The 2 kg battery of a small mobile robot hangs through a window in the chassis plate, and something has to hold it down, even when the robot is laid over for service. The battery is 65 mm fore and aft and 151 mm across, and rises 40.5 mm above the plate; the window is 68 mm fore and aft. M4 nuts sit under the plate 48 mm before and behind the battery's middle. Terminals and their plugs take the top's left end up to 48 mm from the middle. The hood leaves 66 mm above the plate. The battery is changed from above with hand tools. Yearly need: five.

One strip across the middle keeps clear of the terminals and comes off with two screws. It is 25 mm wide, of 2 mm 5052, laser cut and bent into a top hat; the feet are bent first.

The inside is 68 mm wide, which leaves 1.5 mm at each side of the battery. The top lies 47.5 mm above the plate, 7 mm over the battery. A 10 mm foam pad squeezed into that gap takes up the battery's height tolerance and stops rattling.

The feet reach 56 mm from the middle and have 4.5 mm holes at 48 mm. Upside down, the battery's 20 N on the 70 mm span gives 20 × 70 / 4 = 350 N·mm on 16.7 mm³, or 21 MPa, so the strap barely bends.

The model, in build123d:

```python
"""Battery strap."""

from build123d import *

CLEAR = {2.2: 2.5, 3: 3.4, 4: 4.5, 5: 5.5}  # clearance holes
SHEET_T, SHEET_R = 2, 2  # aluminium brackets: thickness, inner bend radius
WHEEL_D = 125
AXLE_Z = WHEEL_D / 2
BLOCK_H = 32
PLATE_Z = AXLE_Z + BLOCK_H / 2
PLATE_T = 3
PLATE_TOP = PLATE_Z + PLATE_T
BATTERY = (151, 65, 94)
BATTERY_Z = 28
BATTERY_PLAY = 3
STRAP_W = 25
HOLD_Y = 48
HOLD_END = 56
PAD_T = 7  # 10 mm foam, squeezed


def circles(d, places):
    with BuildSketch() as s:
        with Locations(*places):
            Circle(d / 2)
    return s.sketch


def folded(corners, t, r):
    """The section of a bent sheet, from the corners of its middle line."""
    with BuildSketch() as s:
        with BuildLine():
            FilletPolyline(*corners, radius=r + t / 2)
        trace(line_width=t)
    return s.sketch.clean()


width = STRAP_W
height = BATTERY_Z + BATTERY[2] + PAD_T - PLATE_TOP
holes = circles(CLEAR[4], [(0, -HOLD_Y), (0, HOLD_Y)])

wall, half = (BATTERY[1] + BATTERY_PLAY + SHEET_T) / 2, SHEET_T / 2
line = [(-HOLD_END, half), (-wall, half), (-wall, height + half), (wall, height + half), (wall, half), (HOLD_END, half)]
with BuildPart() as p:
    extrude(Plane.YZ * folded(line, SHEET_T, SHEET_R), width / 2, both=True)
    extrude(holes, SHEET_T, mode=Mode.SUBTRACT)

result = p.part
```
